A setting knob for a laboratory heater, turned and pushed by gloved fingers. 3,000 a year.

It goes on a rotary encoder's shaft, 6 mm across and 4.5 over the flat; the flat is 7 long from the tip. Measured from the panel's face, the tip stands 10.1 mm out. The shaft turns without end in steps of 10 N mm and moves in by 0.5 mm at 5 N.

Round the shaft a ring on the panel, 12 mm across and 1.3 high, keeps liquid out; don't touch it, even when pushed. The panel's film ends 19.5 mm from the shaft's centre, and the knob should stay within it.

It is wiped with 70% ethanol. It must hold without screws, and without rattling on a shaft that varies by a few hundredths.

With gloves, diameter matters more than height. At 30 mm across, a 10 N mm step takes 0.7 N at the rim. Sixty shallow flutes give grip and run along the pull, so the mould opens straight.

The knob is moulded in unfilled PBT, which is tough enough for a press fit and resists ethanol. ABS is cheap to mould, but ethanol can crack it where it stays strained, as the pressed hub does. PBT shrinks by 1.5 to 2%, ABS by only about 0.5%, so the mould must be cut for PBT: one cut for ABS would leave the 6.1 bore some 0.07 smaller, which is most of its play. The model gives the size after shrinkage. A solid knob would sink, so it is cored out to a 1.8 mm wall and top, with a hub of about 1.2 mm wall.

The hub's D-shaped bore has 0.05 play a side and grips 7 mm of shaft, the length of the flat. Four small ribs, two on the flat and two opposite, stand 0.1 into the shaft's outline. They crush on assembly and take up its tolerance.

With the shaft against the top, the skirt ends 1.4 above the panel, and 0.9 when pushed. The hub stops 1.7 above the skirt's edge, so it clears the ring by 1.3 at full stroke.

CAD program (build123d, mm):

```python
"""Knob, in unfilled PBT, at its size after shrinkage. z = 0 is the skirt's edge, 1.4 above the panel's face; z points out of the panel."""

import math
from build123d import *

UP = (Align.CENTER, Align.CENTER, Align.MIN)
DRAFT = 1


def tan(degrees):
    return math.tan(math.radians(degrees))


KNOB_D = 30
KNOB_H = 10.5
KNOB_BEVEL = 1.4
KNOB_RIBS = 60
KNOB_WALL, HUB_WALL, HUB_PLAY, CRUSH_R, CRUSH = 1.8, 1.3, 0.05, 0.5, 0.1
SHAFT_D = 6
SHAFT_FLAT = 4.5
FLAT_L = 7

r, lean, ceiling = KNOB_D / 2, KNOB_H * tan(2 * DRAFT), KNOB_H - KNOB_WALL
with BuildPart() as knob:
    Cone(r, r - lean, KNOB_H, align=UP)
    chamfer(knob.edges().group_by(Axis.Z)[-1], KNOB_BEVEL)
    Cone(r - KNOB_WALL, r - KNOB_WALL - lean, ceiling, align=UP, mode=Mode.SUBTRACT)
    # The hub takes the encoder's flatted 6 mm shaft, which crushes four ribs
    for out, taper, mode in ((HUB_WALL, DRAFT / 2, Mode.ADD), (HUB_PLAY, -DRAFT / 2, Mode.SUBTRACT)):
        with BuildSketch(Plane.XY.offset(ceiling)):
            Circle(SHAFT_D / 2 + out)
            with Locations((0, SHAFT_FLAT - SHAFT_D / 2 + out)):
                Rectangle(2 * SHAFT_D, SHAFT_D, align=(Align.CENTER, Align.MIN), mode=Mode.SUBTRACT)
        extrude(amount=-FLAT_L, taper=taper, mode=mode)
        if mode == Mode.ADD:
            fillet(knob.edges().filter_by_position(Axis.Z, ceiling - 0.01, ceiling + 0.01), 0.5)
    with BuildSketch(Plane.XY.offset(ceiling)):
        with PolarLocations(SHAFT_D / 2 + CRUSH_R - CRUSH, 2, 225, 180):
            Circle(CRUSH_R)
        with Locations(*[(x, SHAFT_FLAT - SHAFT_D / 2 + CRUSH_R - CRUSH) for x in (-SHAFT_D / 4, SHAFT_D / 4)]):
            Circle(CRUSH_R)
    extrude(amount=-FLAT_L)
    with PolarLocations(r + 0.2, KNOB_RIBS):
        with Locations(Rot(0, -2 * DRAFT, 0)):
            Cylinder(0.55, 2 * KNOB_H + 1, mode=Mode.SUBTRACT)

result = knob.part
```
